Two parallel arms carry a magazine platform out from an upright lift carriage, and we need 400 of them a year. Lengths run from the carriage's face, heights from the underside of the platform's beams, which rest on the arm. The beams have M6 threads facing down at 72 and 442 mm, and the rear beam's outer face is at 467. The carriage has clearance holes for two M8 screws, at 10 and 40 below the beams. Each arm runs in a guard slot 26 mm wide, and at the bottom of travel a fixed bar lies 55 below the beams. An arm's share of platform and magazine is 225 N, centred 257 out.

This is a cantilever, and sag at its far end matters more than strength. I saw 20 x 50 mm flat bar in 6061, stood on edge, to 467 mm. It has 3 mm each side in the guard slot and 5 mm over the bar below.

The root moment is 225 × 0.257 = 58 N m, which gives 58,000 / (20 × 50²/6) = 7 MPa, or about 8 with the threaded holes taken off. With half the load on each beam, the rear one sinks about 112 × 442³ / (3 × 69,000 × 208,000) = 0.2 mm.

The root face is milled square, because any error there is magnified along the arm. It has two M8 threads, 22 mm deep. The upper screw carries about 1.4 kN, well below its preload. Two 6.6 mm holes run down through the full 50 mm, so the beams are screwed on from below and their tops stay clear. The arm is anodised.

The model, in FreeCAD:

```python
"""Carriage arm.

Its origin lies 257 out from the carriage's face and 25 below the beams' underside; y runs outward and z up.
"""

import FreeCAD as App
import Part
from FreeCAD import Vector

Y, Z = Vector(0, 1, 0), Vector(0, 0, 1)
BOTH = -1, 1
PITCH = {3: 0.5, 4: 0.7, 5: 0.8, 6: 1, 8: 1.25, 10: 1.5, 16: 2}
CORE = {3: 2.5, 4: 3.3, 5: 4.2, 6: 5, 8: 6.8, 10: 8.5, 16: 14}
CLEAR = {3: 3.4, 4: 4.5, 5: 5.5, 6: 6.6, 8: 9, 10: 11}
DECK_HALF = 210
CHAIN_IN = 25
CHAIN_Y = DECK_HALF - CHAIN_IN
SCREW_Y = -305
YOKE_Y = (-34, 35)
YOKE_GROOVE = 2
CARRIAGE_T = 15
CARRIAGE_Y = SCREW_Y + YOKE_Y[1] - YOKE_GROOVE
ARM_W, ARM_H, ARM_SCREWS = 20, 50, 30


def pair(pitch, centre, along):
    return [Vector(*centre) + along * (s * pitch / 2) for s in BOTH]


def holes(shape, d, points, way, depth):
    return shape.cut([Part.makeCylinder(d / 2, depth, p, way) for p in points])


def blind_taps(shape, d, points, way, depth):
    """Blind threads: the tap drill goes three pitches deeper."""
    shape = holes(shape, d, points, way, depth)
    return holes(shape, CORE[d], points, way, depth + 3 * PITCH[d])


root = CARRIAGE_Y + CARRIAGE_T
p = Part.makeBox(ARM_W, DECK_HALF - root, ARM_H, Vector(-ARM_W / 2, root, -ARM_H / 2))
p = blind_taps(p, 8, pair(ARM_SCREWS, (0, root, 0), Z), Y, 22)
p = holes(p, CLEAR[6], pair(2 * CHAIN_Y, (0, 0, ARM_H / 2), Y), -Z, ARM_H)

result = p
Part.show(result)
```
